Uprights for the fence that marks a robot cell. There are eleven to a cell, so 16,500 a year.

The posts stand on a flat concrete floor, mostly 1,000 mm apart, and nothing may be drilled into it. Rails of 40 x 40 mm steel tube with a 2 mm wall meet their sides squarely and never come off; corner posts take rails on two neighbouring faces. Rail centres lie between 170 and 1,970 mm above the floor.

Each post carries only its share of the rails, under 15 kg. The fence isn't meant to stop the robot. The open top must be closed with a push-in plug from the usual range. The fence stands indoors.

With so little load, the joint to the rails decides the section. I use 50 x 50 x 2 mm square tube in S235. Its corners are rounded 4 mm, so each face has 42 mm of flat, and a 40 mm rail sits wholly on it with a ledge for the weld at each side. A 40 mm post would have only 32 mm of flat and leave gaps at the rail's edges. The wall matches the rails' 2 mm, so both heat alike when they are welded.

The length is 2,000 mm, which leaves 10 mm above the top rail. A post weighs about 6 kg.

Sawing to length is the only work: no holes, because the rails are welded on, and no foot plate, because nothing is bolted to the floor. The square end stands on the concrete, and a standard plug for 50 mm tube shuts the top.

The model, in build123d:

```python
"""Fence post."""

from build123d import *

BAY = 1000
FENCE_H = 2000
POST_TUBE, RAIL_TUBE, LEG_TUBE = (50, 50, 2), (40, 40, 2), (40, 40, 2)
RAIL_L, LONG_RAIL_L = BAY - POST_TUBE[0], 1.5 * BAY - POST_TUBE[0]
PALLET = 1100
STAND_H = 300
STAND_RAIL_TUBE, STAND_RAIL_L = (20, 40, 2), PALLET - 20 - 2 * LEG_TUBE[0]
TUBES = {"Fence post": (POST_TUBE, FENCE_H), "Fence rail": (RAIL_TUBE, RAIL_L), "Long rail": (RAIL_TUBE, LONG_RAIL_L), "Stand leg": (LEG_TUBE, STAND_H), "Stand rail": (STAND_RAIL_TUBE, STAND_RAIL_L)}


def sawn(tube, length):
    """Adds a length of rectangular tube along z."""
    w, h, wall = tube
    with BuildSketch() as section:
        RectangleRounded(w, h, 2 * wall)
        RectangleRounded(w - 2 * wall, h - 2 * wall, wall, mode=Mode.SUBTRACT)
    extrude(section.sketch, amount=length)


name = "Fence post"

with BuildPart() as tube:
    sawn(*TUBES[name])

result = tube.part
```
